The arm of a remotely driven robot hinges on two steel posts, each held to the outside of a 4 mm aluminium hull wall by four M8 screws, and this part backs the wall from inside so that the screws have something to hold in. Taking the lower rear screw as origin, the screws stand at 0 and 45 mm forward and at 0 and 45 mm up, their ends reach 9 to 10 mm past the wall's inner face, and the arm's hinge lies 170 mm straight above the origin and loads each post with up to 2.2 kN in any direction of the wall's plane. The hull's end plate is 16 mm behind the origin, a ledge is 70 mm above it, and a switch body leaves 13 mm of depth from the wall; 40 are needed a year, for outdoor use.

The hinge force acts 149 mm from the middle of the screws, so it twists the joint with 2.2 kN × 0.149 m = 328 N·m. Shared by four screws at 32 mm radius, that is 2.6 kN each, or about 3.1 kN with the direct share. A 4 mm wall offers too little thread for this.

The part is a 12 mm plate, which takes the full 9 to 10 mm of screw and leaves 1 mm to the switch. Over 9 mm of thread the screw presses with 3,100 / (8 × 9) = 43 MPa.

5052 aluminium welds to the hull wall. The plate is 74 × 75 mm, which leaves 14 to 15 mm around the screws and 2 mm to the end plate. Its corners have 5 mm radii. It is laser-cut, and the four M8 threads are tapped after welding, so that heat and spatter cannot spoil them.

The model, in CadQuery:

```python
"""Doubler. X points forward and z up; the lower rear screw is at x = -440, z = 255, and y = 0 is the middle of the plate's thickness."""

import cadquery as cq

POST_BOLTS = [(x, z) for x in (-440, -395) for z in (255, 300)]

holes = cq.Workplane("XZ").pushPoints(POST_BOLTS).circle(8 / 2).extrude(10, both=True)

doubler = (
    cq.Workplane("XZ")
    .moveTo(-454, 240)
    .lineTo(-380, 240)
    .lineTo(-380, 315)
    .lineTo(-454, 315)
    .close()
    .extrude(6, both=True)
    .edges("|Y")
    .fillet(5)
    .cut(holes)
)

result = doubler
```
